This carriage runs along a belt-driven rail and carries a tool or the next axis. Heights count from the rail's back.

- Rail: 60 mm wide, 63.4 mm high, with two 10 mm guide shafts, 51 mm apart at height 57.
- Six rollers, 35 × 15.9 mm, three on each outer side, axes 46.2 mm from the middle. Two have M10 studs. Four have eccentric sleeves with an 11 mm pilot, each locked by a 15 × 5.5 mm press-in nut.
- Belt: 32 mm wide, its back at 65.6. Two end clamps, 59 mm wide and up to 72.5 high, each slide 4 mm to tension it.
- The rail's end stops reach 80.5; plates on the carriage pass over them.
- Each end takes a steel bar, 84 × 12 × 6 mm at height 72, on two M4 screws 71 mm apart, whose set screws push the clamp inward; two felt wipers, 10 × 12 mm at height 57, on the guide shafts; and a plastic cap on two M4 screws, 104 mm apart at height 70.
- Each side has three M4 threads, 52 mm apart at height 72, for a switch flag or a cable chain's bracket.
- Attached parts use M6 at 52 × 92, 94 × 60 and 134 × 110 mm (along × across), and two 5 mm dowels at (25.5, 33) and (−25.5, −33) from the centre.
- Worst load: 1,180 N along the rail, 340 Nm tipping.
- 500 a year.

The tunnel over the rail is the same all along, and 500 pieces are 84 m a year, so the body is extruded in 6063-T6. Face and underside are then milled flat.

The face lies at 82 mm, 1.5 mm above the end stops. The tunnel clears the guide shafts by 1 mm at each side, and the rail by 1 mm on top.

The outer rollers sit 104 mm apart in a body 168 mm long. In the worst case 340 Nm / 0.104 m, shared by two rollers, pulls each with 1,640 N. The rollers run in two long nests under 15 mm of metal. Bosses there touch only their inner rings.

Above each eccentric sleeve a 10 mm deep counterbore hides the lock nut. The 7 mm of reamed hole below holds both the sleeve's pilot and the nut's shank.

The clamp pockets are open at the ends, so a clamp slides in with its belt. Slots in the 9.5 mm roof let its screws follow the 4 mm.

The model, in CadQuery:

```python
"""Carriage."""

import math
import cadquery as cq

PITCH = {3: 0.5, 4: 0.7, 5: 0.8, 6: 1, 8: 1.25, 10: 1.5, 12: 1}
CORE = {3: 2.5, 4: 3.3, 5: 4.2, 6: 5, 8: 6.8, 10: 8.5}
CLEAR = {3: 3.4, 4: 4.5, 5: 5.5, 6: 6.6, 8: 8.4, 12: 12.2}
SINK = {3: 6.5, 4: 8, 5: 9.5, 6: 11}
TAP_RUNOUT = 3  # pitches drilled beyond a blind thread
REAM_STOCK = 0.2
DOWEL_D = 5
DOWEL_DEEP = 8
DOWEL_GRIP = 0.02
PROFILE_H = 63.4
END_DOWEL_Y = 25.5
ROD_Y = 25.5
ROD_Z = 57
AXIS_Z = 44
BELT_PITCH = 5
BELT_BACK = 1.5
CORD_OFFSET = 0.6
PULLEY_TEETH = 26
PULLEY_R = PULLEY_TEETH * BELT_PITCH / math.tau - CORD_OFFSET
BELT_WAY_W = 36
CORNER_R = 3.2
CAR_L, CAR_W, CAR_Z0, CAR_Z1, CAR_EDGE = 168, 134, 42, 82, 1
TUNNEL_W, TUNNEL_Z = 63, PROFILE_H + 1
FLUTE_Y, FLUTE_W, FLUTE_DEEP = [5 * k - 17.5 for k in range(8)], 2, 0.7
ROLLER_W = 15.9
ROLLER_REACH = 20.65
ROLLER_PLAY = 0.03
ROLLER_X, ROLLER_Y = 52, ROD_Y + ROLLER_REACH + ROLLER_PLAY
ROLLER_TOP = ROD_Z + ROLLER_W / 2
FIXED_ROLLERS = [(x, ROLLER_Y) for x in (-ROLLER_X, ROLLER_X)]
SET_ROLLERS = [(0, ROLLER_Y)] + [(x, -ROLLER_Y) for x in (-ROLLER_X, 0, ROLLER_X)]
NEST_D = 37
NEST_Z = 67
BOSS_D = 17
LOCK_D = 17
LOCK_DEEP = 10
SLEEVE_PILOT_D = 11
BASE_HOLES, FOOT_HOLES, CORNER_HOLES, FACE_THREAD = (26, 46), (47, 30), (67, 55), 14
FACE_HOLES = [(i * x, j * y) for x, y in (BASE_HOLES, FOOT_HOLES, CORNER_HOLES) for i in (-1, 1) for j in (-1, 1)]
SIDE_HOLE_Z, SIDE_THREAD = 72, 8
DOWEL_X, DOWEL_Y = END_DOWEL_Y, 33
DOWELS = [(i * DOWEL_X, i * DOWEL_Y) for i in (-1, 1)]
CLAMP_X = 70
CLAMP_Y = 25
CLAMP_TAKE_UP = 4
CLAMP_SINK = 5
SLOT_X = CLAMP_X - CLAMP_TAKE_UP / 2
LAND_Z = round(AXIS_Z + PULLEY_R, 1)
BELT_TUNNEL_Z = LAND_Z + BELT_BACK
EAR_Z = (64.2, 72.5)
EAR_R = 3.5
POCKET_X, POCKET_W, POCKET_R, EAR_POCKET_X, EAR_POCKET_W = 17, 52, 5.2, 54, 14  # open at the carriage's end, where the clamp slides in
BAR = (84, 12, 6)
BAR_Z = 72
BAR_SCREW_Y = 35.5
BAR_THREAD = 11
BAR_SEAT = (92, 13)
CAR_CAP_HOLE = (52, 70)
CAR_CAP_THREAD = 8
WIPER_Y = (28.1, 38.1)
WIPER_H = 12
WIPER_R = 2.2
WIPER_DEEP = 2.5


def bore(body, plane, points, d, depth):
    """Round holes from a face inward."""
    return body.cut(cq.Workplane(plane).pushPoints(points).circle(d / 2).extrude(-depth))


def tapped(body, plane, points, m, depth, through=False):
    body = bore(body, plane, points, m, depth)
    if not through:
        body = bore(body, plane, points, CORE[m], depth + TAP_RUNOUT * PITCH[m])
    return body


def reamed(body, plane, points, d, depth):
    body = bore(body, plane, points, d, depth)
    return bore(body, plane, points, round(d - REAM_STOCK, 1), depth + 1)


def slot(body, plane, points, size, depth):
    """Slots with round ends, from a face inward."""
    return body.cut(cq.Workplane(plane).pushPoints(points).slot2D(*size).extrude(-depth))


def recess(body, plane, points, size, r, depth):
    """Pockets with round corners, from a face inward."""
    pockets = cq.Workplane(plane).pushPoints(points).rect(*size).extrude(-depth)
    return body.cut(pockets.edges(cq.selectors.ParallelDirSelector(plane.zDir)).fillet(r))


def mirrored(half):
    return half + [(-a, b) for a, b in reversed(half) if a]


def carriage_section():
    half = CAR_W / 2
    outline = [
        (BELT_WAY_W / 2, BELT_TUNNEL_Z),
        (BELT_WAY_W / 2, TUNNEL_Z),
        (TUNNEL_W / 2, TUNNEL_Z),
        (TUNNEL_W / 2, CAR_Z0),
        (half - CAR_EDGE, CAR_Z0),
        (half, CAR_Z0 + CAR_EDGE),
        (half, CAR_Z1 - CAR_EDGE),
        (half - CAR_EDGE, CAR_Z1),
    ]
    for y in reversed(FLUTE_Y):
        if y > 0:
            outline += [(y + FLUTE_W / 2, CAR_Z1), (y, CAR_Z1 - FLUTE_DEEP), (y - FLUTE_W / 2, CAR_Z1)]
    return mirrored(outline)


CLAMP_SLOTS = [(i * SLOT_X, j * CLAMP_Y) for i in (-1, 1) for j in (-1, 1)]
POCKET, EAR_POCKET = (CAR_L / 2 + POCKET_R + 1 - POCKET_X, POCKET_W), (CAR_L / 2 + EAR_R + 1 - EAR_POCKET_X, EAR_POCKET_W)
POCKETS = [(i * (POCKET_X + POCKET[0] / 2), 0) for i in (-1, 1)]
EAR_POCKETS = [(i * (EAR_POCKET_X + EAR_POCKET[0] / 2), j * (TUNNEL_W - EAR_POCKET_W) / 2) for i in (-1, 1) for j in (-1, 1)]
BAR_SCREWS = [(j * BAR_SCREW_Y, BAR_Z) for j in (-1, 1)]
NESTS, NEST = [(0, -ROLLER_Y), (0, ROLLER_Y)], (2 * ROLLER_X + NEST_D, NEST_D)
SIDE_HOLES = [(x, SIDE_HOLE_Z) for x in (-ROLLER_X, 0, ROLLER_X)]
CAR_CAP_HOLES = [(j * CAR_CAP_HOLE[0], CAR_CAP_HOLE[1]) for j in (-1, 1)]
WIPER_POCKETS, WIPER_POCKET = [(j * sum(WIPER_Y) / 2, ROD_Z) for j in (-1, 1)], (WIPER_Y[1] - WIPER_Y[0] + 0.2, WIPER_H + 0.2)

face = cq.Plane((0, 0, CAR_Z1), (1, 0, 0), (0, 0, 1))
under = cq.Plane((0, 0, CAR_Z0), (1, 0, 0), (0, 0, -1))

carriage = cq.Workplane("YZ").polyline(carriage_section()).close().extrude(CAR_L / 2, both=True)

# Roller nests, with a boss for each inner ring
carriage = slot(carriage, under, NESTS, NEST, NEST_Z - CAR_Z0)
carriage = carriage.union(
    cq.Workplane("XY", origin=(0, 0, ROLLER_TOP))
    .pushPoints(FIXED_ROLLERS + SET_ROLLERS)
    .circle(BOSS_D / 2)
    .extrude(NEST_Z - ROLLER_TOP)
)
carriage = tapped(carriage, face, FIXED_ROLLERS, 10, CAR_Z1 - ROLLER_TOP, through=True)
carriage = bore(carriage, face, SET_ROLLERS, LOCK_D, LOCK_DEEP)
carriage = bore(carriage, face, SET_ROLLERS, SLEEVE_PILOT_D, CAR_Z1 - ROLLER_TOP)
carriage = tapped(carriage, face, FACE_HOLES, 6, FACE_THREAD)
carriage = reamed(carriage, face, DOWELS, DOWEL_D - DOWEL_GRIP, DOWEL_DEEP + 1)

# Belt clamps slide in their pockets, under slots for their screws
carriage = recess(carriage, under, POCKETS, POCKET, POCKET_R, EAR_Z[1] - CAR_Z0)
carriage = recess(carriage, under, EAR_POCKETS, EAR_POCKET, EAR_R, EAR_Z[1] - CAR_Z0)
carriage = slot(carriage, face, CLAMP_SLOTS, (SINK[5] + CLAMP_TAKE_UP, SINK[5]), CLAMP_SINK)
carriage = slot(carriage, face, CLAMP_SLOTS, (CLEAR[5] + CLAMP_TAKE_UP, CLEAR[5]), CAR_Z1 - EAR_Z[1])

for way in (-1, 1):
    end = cq.Plane((way * CAR_L / 2, 0, 0), (0, way, 0), (way, 0, 0))
    seat = cq.Plane((way * (CAR_L / 2 - BAR[2]), 0, 0), (0, way, 0), (way, 0, 0))
    flank = cq.Plane((0, way * CAR_W / 2, 0), (-way, 0, 0), (0, way, 0))
    carriage = tapped(carriage, end, CAR_CAP_HOLES, 4, CAR_CAP_THREAD)
    carriage = recess(carriage, end, [(0, BAR_Z)], BAR_SEAT, CORNER_R, BAR[2])
    carriage = tapped(carriage, seat, BAR_SCREWS, 4, BAR_THREAD)
    carriage = recess(carriage, end, WIPER_POCKETS, WIPER_POCKET, WIPER_R, WIPER_DEEP)
    carriage = tapped(carriage, flank, SIDE_HOLES, 4, SIDE_THREAD)

result = carriage
```
